We need the side beam of a hand-cranked fruit crusher. Two of them lie across a pail rim 290 to 300 mm across, with their inner faces 160 mm apart.

Measure from the crusher's centre, x along the beam and y across it:
- Two cross members, 30 wide and 20 high, are joined to the inner face (y = 80) at x = ±96.5.
- On top sits a bearing block with a 110 x 17 mm foot, centred at y = 95.5. Its M5 bolts are at x = ±45.5.
- Underneath, rubber feet on M5 screws are at x = ±137, y = 92.5.
- M6 studs of a stand pass right through at x = ±209, y = 95.5.
- Plastic plugs close both ends and reach 14 mm into the tube.

The M5 screws go into closed-end rivet nuts for 7 mm holes, 15 mm long once set. The block presses with up to 600 N. Juice and hose water run over everything, and the pail below holds food. The beam may be up to 540 mm long. We build 10,000 a year.

The beam has to seat a 17 mm wide foot and swallow rivet nuts 15 mm long, so I take 25 mm square tube with a 1.5 mm wall. Strength follows easily: 600 N in the middle of a 230 mm span bends it to about 34 MPa. Mild steel S235 welds well and is cheap; powder coat after welding keeps juice off the outside. The bore stays bare, and may rust where water gets in at the stud holes.

The length is 490 mm, which leaves 36 mm of tube beyond each stud. The tube is sawn square and drilled in a jig.

The block's two 7.2 mm holes go through the top wall only, and the feet's two through the bottom wall only. The extra 0.2 mm is for the coat. Over the pail the underside therefore stays whole. Only the 7 mm stud holes pass through both walls, and they lie well outside the rim, where water can drain.

The model, in FreeCAD:

```python
"""Rail. The origin is the beam's own centre, at y = 92.5 from the crusher's centre; z points up."""

import FreeCAD as App
import Part
from FreeCAD import Vector

M5 = 5
RIVET_NUT = (M5, 7.2, 8, 15)
RAIL_L, RAIL, TUBE_WALL, TUBE_R = 490, 25, 1.5, 2
CROSS_L = 160
HOLE_Y, STAND_X, STAND_D = 95.5, 209, 7
RAIL_Y = (CROSS_L + RAIL) / 2
FOOT_X = 137
BOLT_PITCH = 91


def rounded_bar(side, radius):
    bar = Part.makeBox(RAIL_L, side, side, Vector(-RAIL_L / 2, -side / 2, -side / 2))
    long_edges = [e for e in bar.Edges if e.BoundBox.XLength > RAIL_L / 2]
    return bar.makeFillet(radius, long_edges)


bore = rounded_bar(RAIL - 2 * TUBE_WALL, TUBE_R - TUBE_WALL)

y = HOLE_Y - RAIL_Y
holes = []
for side in (-1, 1):
    holes.append(Part.makeCylinder(STAND_D / 2, 2 * RAIL, Vector(side * STAND_X, y, -RAIL)))
    holes.append(Part.makeCylinder(RIVET_NUT[1] / 2, RAIL, Vector(side * BOLT_PITCH / 2, y, 0)))
    holes.append(Part.makeCylinder(RIVET_NUT[1] / 2, RAIL, Vector(side * FOOT_X, 0, -RAIL)))

rail = rounded_bar(RAIL, TUBE_R).cut(bore).cut(holes)

result = rail
Part.show(result)
```
